Five joints of a small robot use servos of one size, with an output disc at each end. One fork per joint has to join both discs to the next link. That makes 10,000 forks a year.

Origin: the middle of the servo, on its output axis.

- Discs: 18 mm across, outer faces 19.5 mm to each side. Each has four M2 threads on a 12 mm circle, at 45 degrees to the fork's direction.
- Next link: a flat face 24 mm from the axis, with M2.5 threads at ±11.5 mm along the axis and ±4.8 across it. Its middle is open, 16.5 mm across.
- Servo case: 20 mm wide, 32 long between the discs; it reaches 10 mm toward the link and 30 away from it. The fork swings up to 90 degrees round it.
- Up to two leads pass through the middle of the flat face. They are threaded with their plugs on, 10 x 4 mm, and mustn't chafe.
- Load: 2 N m at stall, possibly through one disc alone.
- The edges show a little, next to gold parts.

A U of bent sheet does this with two bends and no tooling. Aluminium 5052 bends at a 2 mm inside radius without cracking, is light on a moving arm, and can be anodised gold to match its neighbours.

The sheet is 2 mm thick and 18 mm wide, as wide as the discs. If one cheek takes the whole 2 N m, its bending stress is 2000/(2 x 18²/6) = 19 MPa, far below yield. The four M2 screws then carry 2000/(4 x 6) = 83 N each. The weak spot is the web between that cheek's bend and the nearest screws, which the same 2 N m twists: 2000/(0.31 x 18 x 2²) = 90 MPa in shear, where 0.31 is the factor for a strip nine times as wide as it is thick. In the H32 temper the sheet yields at about 193 MPa in tension, or 193/√3 = 111 in shear, so the web holds with nearly a quarter in hand.

The cheeks stand 39.2 mm apart, 0.1 mm clear of each disc, so the fork slips on and the screws draw it tight. Their ends are rounded.

A 12 mm hole in the web passes the plug, whose diagonal is 10.8 mm, and takes a split grommet afterwards, whose 16 mm flange lies in the link's opening. The link's screws sit between the hole and the bends, so most of the load reaches the cheeks without crossing the weakened middle.

The part in CadQuery (millimetres):

```python
"""Yoke. It is screwed to both discs of a servo; z is the servo's axis."""

import math
import cadquery as cq

M2, M2_5 = 2, 2.5
CLEAR = {M2: 2.3, M2_5: 2.8}
SHEET, BEND_R = 2, 2
FOLD = SHEET + BEND_R
CABLE_HOLE = 12
HORN_FACE = 19.5
HORN_PCD = 12
HORN_HOLES = [(HORN_PCD / 2 * math.cos(a), HORN_PCD / 2 * math.sin(a)) for a in map(math.radians, range(45, 360, 90))]
YOKE_REACH, YOKE_W, YOKE_PCD, YOKE_TURN = 24, 18, 25, 22.5
FORK_PLAY = 0.1
YOKE_HOLES = [(x * YOKE_PCD / 2 * math.cos(math.radians(YOKE_TURN)), y * YOKE_PCD / 2 * math.sin(math.radians(YOKE_TURN))) for x in (1, -1) for y in (1, -1)]

inner = HORN_FACE + FORK_PLAY
outer = inner + SHEET
edge, reach = outer - FOLD, YOKE_REACH - FOLD
tip = YOKE_W / 2

# The bent sheet, seen from the side
yoke = (
    cq.Workplane("XZ")
    .moveTo(tip, outer)
    .lineTo(-reach, outer)
    .tangentArcPoint((-YOKE_REACH, edge), relative=False)
    .lineTo(-YOKE_REACH, -edge)
    .tangentArcPoint((-reach, -outer), relative=False)
    .lineTo(tip, -outer)
    .lineTo(tip, -inner)
    .lineTo(-reach, -inner)
    .tangentArcPoint((-YOKE_REACH + SHEET, -edge), relative=False)
    .lineTo(-YOKE_REACH + SHEET, edge)
    .tangentArcPoint((-reach, inner), relative=False)
    .lineTo(tip, inner)
    .close()
    .extrude(YOKE_W / 2, both=True)
    .edges("|Z and >X")
    .fillet(YOKE_W / 2 - 1)
)

# Cable hole and screw holes in the back
back = cq.Plane(origin=(-YOKE_REACH, 0, 0), xDir=(0, 0, 1), normal=(1, 0, 0))
yoke = yoke.cut(cq.Workplane(back).circle(CABLE_HOLE / 2).extrude(SHEET))
yoke = yoke.cut(cq.Workplane(back).pushPoints(YOKE_HOLES).circle(CLEAR[M2_5] / 2).extrude(SHEET))

# Screw holes for the servo's discs, through both cheeks
yoke = yoke.cut(cq.Workplane("XY").pushPoints(HORN_HOLES).circle(CLEAR[M2] / 2).extrude(outer + 1, both=True))

result = yoke
```
